The shaft of a small outrunner motor: it joins the spinning bell to the propeller and runs in two bearings. Heights are from the motor's mounting face, upward.

- Bearings of 4 mm bore at 1.8 to 5.8 and 10.5 to 14.5 mm. Their inner rings are 5.6 mm across. The shaft must pull out for service.
- An O-ring of 1 mm cord under the lower bearing preloads both. An M2.5 x 5 screw with a 0.5 mm washer holds it from below.
- The bell's hub has a 5.00 mm bore from 15.5 to 19 mm and must stay fixed to the shaft.
- A propeller with a 5.1 mm bore sits from 19 to 25.5 mm, under an M5 x 0.8 lock nut 5.4 mm high.
- 29,000 rpm, 0.15 N m peak torque, 12 N upward pull.
- Outdoor use, 2,000 a year.

Bearing rings slide on this shaft and grit gets in, so it is hardened 420 stainless steel, turned and then ground.

The journal is 3.995 mm. That lets the O-ring push the bearings together and lets the bell be drawn off. The shaft ends at 1.0 mm, so the washer stops 0.8 mm under the lower bearing and squeezes the 1 mm cord by 0.2.

Above the upper bearing a 5.4 mm step touches only its inner ring. A 7 mm collar follows, and the bell's hub is pressed down to it over a 5.03 mm seat, 0.03 mm tight.

The propeller end is 5 mm, threaded M5 from 23.5 mm up. The thread starts 2 mm below the nut, so the nut clamps before it runs out, and the tip stands 0.3 mm above it. The tip is bored 2 mm wide and 8 mm deep. Even there, 0.15 N m makes only about 13 MPa of shear at the thread's root.

The part in build123d (millimetres):

```python
"""Rotor shaft."""

import math
from build123d import *

JOURNAL_D = 3.995
TUBE_H = 14.5
RING_Z = 5.9
RING_H = 9.6
BELL_Z = RING_Z + RING_H
SEAT_Z = 19
SHAFT_D = 5
SHAFT_PRESS_D = 5.03
SHAFT_END = 1
SHAFT_TIP = 31.2
COLLAR_D, COLLAR_Z, STEP_D, TIP_BORE, TIP_DEPTH = 7, 14.9, 5.4, 2, 8
SHAFT_SCREW, SHAFT_TAP, SHAFT_DRILL = 2.5, 5.5, 7


def blend(before, corner, after):
    """Start, middle and end of the arc that rounds a corner (x, y, radius); the corner alone if it is sharp."""
    at = Vector(corner[:2])
    if len(corner) < 3:
        return [at]
    a, b = (Vector(before[:2]) - at).normalized(), (Vector(after[:2]) - at).normalized()
    half, r = math.radians(a.get_angle(b)) / 2, corner[2]
    return [at + a * (r / math.tan(half)), at + (a + b).normalized() * (r / math.sin(half) - r), at + b * (r / math.tan(half))]


def outline(corners):
    """A face through corners (x, y) or (x, y, radius)."""
    blends = [blend(corners[k - 1], c, corners[(k + 1) % len(corners)]) for k, c in enumerate(corners)]
    edges = []
    for points, following in zip(blends, blends[1:] + blends[:1]):
        if len(points) > 1:
            edges.append(Edge.make_three_point_arc(*points))
        if (following[0] - points[-1]).length > 1e-6:
            edges.append(Edge.make_line(points[-1], following[0]))
    face = Face(Wire(edges))
    return face if face.normal_at().Z > 0 else -face


def turned(profile):
    """A solid of revolution about z through (radius, z)."""
    with BuildPart(mode=Mode.PRIVATE) as p:
        with BuildSketch(Plane.XZ):
            add(outline(profile))
        revolve(axis=Axis.Z)
    return p.part


def drilled(d, depth, tap, tap_depth):
    """A tapped blind hole that runs from the origin toward +z."""
    return turned([(0, 0), (tap / 2, 0), (tap / 2, tap_depth), (d / 2, tap_depth), (d / 2, depth), (0, depth + 0.3 * d)])


j, r, press = JOURNAL_D / 2, SHAFT_D / 2, SHAFT_PRESS_D / 2
with BuildPart() as p:
    add(turned([(0, SHAFT_END), (j - 0.25, SHAFT_END), (j, SHAFT_END + 0.25), (j, TUBE_H), (STEP_D / 2, TUBE_H), (STEP_D / 2, COLLAR_Z), (COLLAR_D / 2, COLLAR_Z), (COLLAR_D / 2, BELL_Z),
                (press, BELL_Z), (press, SEAT_Z - 0.3), (r, SEAT_Z), (r, SHAFT_TIP - 0.5), (r - 0.5, SHAFT_TIP), (TIP_BORE / 2, SHAFT_TIP), (TIP_BORE / 2, SHAFT_TIP - TIP_DEPTH), (0, SHAFT_TIP - TIP_DEPTH - 0.3 * TIP_BORE)]))
    with Locations((0, 0, SHAFT_END)):
        add(drilled(2.05, SHAFT_DRILL, SHAFT_SCREW, SHAFT_TAP), mode=Mode.SUBTRACT)

result = p.part
```
